- Sets the height of a vacuum tunnel on its posts, so that the whole line can be brought level.
- Stands between a post's top plate, 1,118 mm above the floor, and the flat underside of a saddle on the tunnel, nominally at 1,152 mm. The real gap differs from post to post, as both sides are weldments.
- An M10 bolt comes up through an 11 mm hole in the plate, passes through this part and screws into the saddle.
- The saddle's foot is 38 mm wide, centred on the bolt.
- Load: the bolt, tightened to 36 N m, pulls with 36 / (0.2 × 0.010) = 18,000 N. Half of the 470 kg tunnel (estimate) may rest on one spacer, 235 × 9.81 = 2.3 kN.
- The height must not creep when the tunnel is baked at 150 °C.
- Yearly need: 32.

Each gap is known only once the tunnel is being levelled, so the part must be easy to shorten by a measured amount. A plain turned ring does that: it is faced to suit its own post. Facing can't lengthen it, though: a ring of 34 mm, the nominal gap, would be too short by the difference wherever the real gap is larger. So it is made 37 mm long, which leaves 3 mm for the errors of the weldments. Even at that full length the M10 × 55 bolt, which also passes the 9.5 mm plate, has 55 - 9.5 - 37 = 8.5 mm of thread in the saddle, about the height of a nut. Solid metal doesn't settle in the bake, as a soft packing would.

It is 304 stainless. Facing would cut through any paint or plating, and this steel needs neither.

The bore is 11 mm, the same clearance for the M10 bolt as in the plate below. The outside is 22 mm, well within the 38 mm saddle foot. That leaves 285 mm² of metal, and bolt and tunnel together press it with (18,000 + 2,300) / 285 = 71 MPa, about a third of the steel's yield stress.

The part in build123d (millimetres):

```python
"""Support spacer."""

from functools import cache
from build123d import *

AXIS_Z = 1295                                   # tunnel axis and transfer plane
CLEAR = {3: 3.4, 4: 4.4, 5: 5.5, 6: 6.7, 8: 8.4, 10: 11, 12: 13.5}
SUPPORT_CAP_Z = 1118
SADDLE_DROP = 143
SPACER_SPARE = 3                                # over the nominal gap, for the errors of the weldments
SS = "stainless steel 304L"
BRIGHT = "stainless steel"
HERE = Pos(0, 0, 0)


def outline_of(points, plane=Plane.XY):
    """A closed outline; a third number rounds that corner."""
    with BuildSketch(plane) as outline:
        with BuildLine():
            Polyline(*[p[:2] for p in points], close=True)
        make_face()
        for x, y, r in (p for p in points if len(p) == 3):
            fillet(outline.vertices().sort_by_distance((x, y, 0))[0], r)
    return outline.sketch


def turned(profile, *at, mode=Mode.ADD):
    """Revolves a closed (radius, z) profile."""
    with BuildPart() as body:
        revolve(outline_of(profile, Plane.XZ), Axis.Z)
    with Locations(*(at or [HERE])):
        add(body.part, mode=mode)


def stepped(z0, steps, *at, bore=0, mode=Mode.ADD):
    """A turned body from z0 through (diameter, up to z) steps."""
    profile, z = [(bore / 2, z0)], z0
    for d, to in steps:
        profile += [(d / 2, z), (d / 2, to)]
        z = to
    turned(profile + [(bore / 2, z)], *at, mode=mode)


PIECES = {}


def listed(**entry):
    """Enters make_<piece> in the parts list under its own name."""
    def enter(function):
        folder = function.__name__.removeprefix("make_")
        words = " ".join(w.upper() if w in ("a", "b") or w[:2] == "cf" else w.capitalize() if w[1:2].isdigit() else w for w in folder.split("_"))
        make = cache(function)
        make.title = words[0].upper() + words[1:]
        PIECES[make.title] = entry if "bought" in entry else {"folder": folder, **entry}
        return make
    return enter


def made(material=SS, finish=BRIGHT, **more):
    return listed(material=material, finish=finish, **more)


def plain_ring(od, bore, z0, z1):
    with BuildPart() as p:
        stepped(z0, [(od, z1)], bore=bore)
    return p.part


@made("stainless steel 304")
def make_support_spacer():
    """Made over length, and faced to suit its post when the tunnel is levelled."""
    return plain_ring(22, CLEAR[10], 0, AXIS_Z - SADDLE_DROP - SUPPORT_CAP_Z + SPACER_SPARE)


result = make_support_spacer()
```
